Two of these stiffen a hinge bracket from below, where it stands out from a lift carriage. Origin: the corner between the carriage plate's front face and the bracket's underside, on the middle plane.

- Bracket: 25 mm thick, 256 mm wide up to 92 mm out, then 208 mm; hinge axis 198 mm out
- Load on the bracket: 45 kN level push toward the plate, 64 mm above its underside
- Carriage plate reaches 105 mm below the bracket
- Screw heads of 18 mm on the plate, 27.5 mm below the bracket, at 65 and 125 mm to each side; all must stay reachable
- Hinge pin's flange under the bracket: radius 70 mm
- A cable bundle of 32 mm crosses sideways, 56 mm out and 35 mm down
- 240 a year

An offset push bends the bracket, and depth is the cheapest answer to bending. Each strut is 15 mm S355, laser-cut, 173 mm long, and tapers from 80 mm at the carriage plate to 22 mm near the hinge. At the plate, the pair raises the second moment of area from 0.33 to 6.4 million mm⁴.

The struts stand 81 to 96 mm from the middle. That puts them between the two columns of screw heads, whose edges lie at 74 and 116 mm, and 15 mm clear of the pin's flange. Each is welded along both faces.

A 42 mm hole lets the bundle through with room for a grommet. Two more, of 26 and 12 mm, follow the taper and take out weight. The smallest is narrower than the plate is thick, so it is drilled.

The part in CadQuery (millimetres):

```python
"""Carriage strut, drawn flat: x runs out from the carriage plate and y up; the corner of plate and bracket lies at (192, 1372)."""

import cadquery as cq

RAIL_X = 102
BLOCK_H = 70
BLOCK_SINK = 5
PLATE_X = RAIL_X + BLOCK_H - BLOCK_SINK
PLATE_T = 25
PLATE_FRONT = PLATE_X + PLATE_T
LOWER_Z = 1372
STRUT_T = 15
STRUT = [(PLATE_FRONT, LOWER_Z), (PLATE_FRONT, 1292), (220, 1292), (365, 1350), (365, LOWER_Z)]
STRUT_HOLES = [((248, 1337), 42), ((303, 1348), 26), ((345, 1357), 12)]

strut = cq.Workplane("XY").polyline(STRUT).close()
for centre, d in STRUT_HOLES:
    strut = strut.moveTo(*centre).circle(d / 2)

result = strut.extrude(STRUT_T)
```
